A plastic ball knob of 30 mm is moulded round a metal thread, and this is the thread. It is used on a valve handle that is pulled and swung many times a day.

Measured from the face that meets the handle rod, 11 mm from the ball's centre:
- The rod ends in a 9.9 mm shoulder and an M8 x 1.25 stud 13 mm long, of which the first 2.5 mm is a relief groove.
- The ball's far surface is 26 mm away on the axis.
- Pull about 32 N in use; side load up to 150 N at the ball's centre.
- It must neither turn nor pull out of the plastic, and no resin may enter the thread during moulding.
- Up to 100 °C, in air.
- 2,000 a year.

Free-cutting brass makes this a quick bar job: turn, knurl, waist, drill, tap and part off.

The outside is 12 mm, which leaves 2 mm of wall round the M8 thread, or 1.3 mm at the waist, and the length is 20 mm. The hole is blind. It is drilled 17 mm deep and tapped for 15, so the 13 mm stud cannot bottom, and the closed 3 mm end keeps resin out.

A waist, 3 mm wide and 10.6 mm in diameter, runs round the middle. Plastic fills it and holds the insert against the pull. The knurl on the outside holds it against turning; only its plain 12 mm envelope is drawn.

At the far end the insert's corner is still about 4 mm inside the ball's surface.

The part in build123d (millimetres):

```python
"""Knob insert."""

from build123d import *

STUD_D = 8
INSERT_D, INSERT_L, INSERT_TAP, INSERT_DRILL, INSERT_CORE_D = 12, 20, 15, 17, 6.8
WAIST_D, WAIST_W = 10.6, 3
UP = (Align.CENTER, Align.CENTER, Align.MIN)


def insert_blank():
    # Waisted against pulling out; the knurl against turning is drawn plain
    with BuildPart() as blank:
        with BuildSketch(Plane.XZ):
            Rectangle(INSERT_D / 2, INSERT_L, align=Align.MIN)
            with Locations((INSERT_D / 2, INSERT_L / 2)):
                Rectangle(INSERT_D - WAIST_D, WAIST_W, mode=Mode.SUBTRACT)
        revolve(axis=Axis.Z)
    return blank.part


with BuildPart() as insert:
    add(insert_blank())
    Cylinder(INSERT_CORE_D / 2, INSERT_DRILL, align=UP, mode=Mode.SUBTRACT)
    Cylinder(STUD_D / 2, INSERT_TAP, align=UP, mode=Mode.SUBTRACT)

result = insert.part
```
